This part holds a ball screw's two bearings and bolts to a router bed. We need 3,000 a year. Lengths run forward from its rear face.

- Bed: 22 ±0.02 mm below the screw axis; side faces 30 beside it. Four M6 socket screws from above, heads 10 x 6, 46 apart across the axis, at 6 and 19.
- Bearings, 26 outside, with a shim: 5 to 21.15. Each may be 0.12 narrower. Touch only the outer rings, 22 to 25.4 in diameter.
- Seal, 22 x 4: 0 to 4. A 14 mm collar turns inside it.
- Cover: presses on the rings with 6 kN. Spigot 25.95 with a 0.4 root radius; plate underside at 25.35, which must never touch. Its four M4 screws, on a 34.5 circle at 45° to the bed, reach back to 18.35.

Thrust is 1 kN either way. Stay within 45 of the bed. Dry, dusty workshop.

The axis height and the bearing seat matter most, so I mill the part from C45 flat bar and cut base and pocket in one clamping. Blackening is enough indoors.

The pocket is 26 H7, from 5 mm to the front. Its shoulder is 1 mm thick with a 20 mm bore, 3 mm clear of the collar all round. The ring bears outside the 22 mm seal seat, on solid metal: 7,000 N / 127 mm² = 55 MPa.

A length of 25 mm leaves 0.35 mm under the cover, and 0.11 mm with narrow bearings. A 0.5 mm chamfer at the mouth clears the spigot's root radius. The M4 threads are 9 mm deep, and the screws use 6.65 mm.

The middle is 34 mm wide and rises to 39 mm for a 4 mm wall over the pocket. The lower shoulders take the M6 heads in 11 x 6 mm counterbores. These leave 0.5 mm or less to the end faces, a skin that carries nothing.

CAD program (build123d, mm):

```python
"""Housing. The screw's axis is z, forward from the rear face; the bed is at y = +22, so up is -y."""

from build123d import *

BEARING_D = 26
SEAL_D = 22
SEAL_LEAD = 0.4
STOP_D, STOP_T = 20, 1  # the shoulder between the seal and the rear bearing
WIDTH, HEIGHT, LENGTH = 60, 39, 25
AXIS_HEIGHT, SHOULDER_HEIGHT = 22, 32.5
CENTRE_W, STEP_R, HOUSING_EDGE = 34, 1, 0.6
BOLT_ACROSS, BOLT_ALONG, BOLT_HOLE = 46, 13, 6.6
BOLT_CBORE, BOLT_CBORE_DEPTH = 11, 6
SEAT_Z, POCKET_LEAD = 5, 0.5
REAR_SEAT_DEPTH = SEAT_Z - STOP_T
SHOULDER_Y = AXIS_HEIGHT - SHOULDER_HEIGHT
SCREW_CIRCLE = 34.5
SCREW_D = 4
SCREW_PITCH = 0.7
TAP_DEPTH = 9
CORE_DEPTH = 11.5
SCREW_PLACES = PolarLocations(SCREW_CIRCLE / 2, 4, start_angle=45, rotate=False).locations


def rims(part, diameter):
    """The circular edges of one diameter, lowest first."""
    circles = part.edges().filter_by(GeomType.CIRCLE)
    return circles.filter_by(lambda edge: abs(2 * edge.radius - diameter) < 0.001).sort_by(Axis.Z)


with BuildPart() as housing:
    with BuildSketch() as outline:
        with Locations((0, AXIS_HEIGHT)):
            Rectangle(WIDTH, SHOULDER_HEIGHT, align=(Align.CENTER, Align.MAX))
            Rectangle(CENTRE_W, HEIGHT, align=(Align.CENTER, Align.MAX))
        steps = outline.vertices().group_by(Axis.Y)[1].sort_by(Axis.X)[1:3]
        fillet(steps, STEP_R)
    extrude(amount=LENGTH)
    chamfer(housing.edges().filter_by(Plane.XY), HOUSING_EDGE)
    # Bearing pocket and rear seal seat
    with Locations((0, 0, LENGTH)):
        CounterBoreHole(STOP_D / 2, BEARING_D / 2, LENGTH - SEAT_Z)
    with Locations(Rot(X=180)):
        Hole(SEAL_D / 2, REAR_SEAT_DEPTH)
    chamfer(rims(housing, BEARING_D)[-1], POCKET_LEAD)
    chamfer(rims(housing, SEAL_D)[0], SEAL_LEAD)
    # Blind tapped holes for the cover
    with Locations((0, 0, LENGTH)), Locations(*SCREW_PLACES):
        Hole(SCREW_D / 2, TAP_DEPTH)
        Hole((SCREW_D - SCREW_PITCH) / 2, CORE_DEPTH)
    # Holes for M6 socket screws, from the shoulders through the base
    with Locations(Plane.XZ.offset(-SHOULDER_Y)), Locations((0, LENGTH / 2)):
        with GridLocations(BOLT_ACROSS, BOLT_ALONG, 2, 2):
            CounterBoreHole(BOLT_HOLE / 2, BOLT_CBORE / 2, BOLT_CBORE_DEPTH)

result = housing.part
```
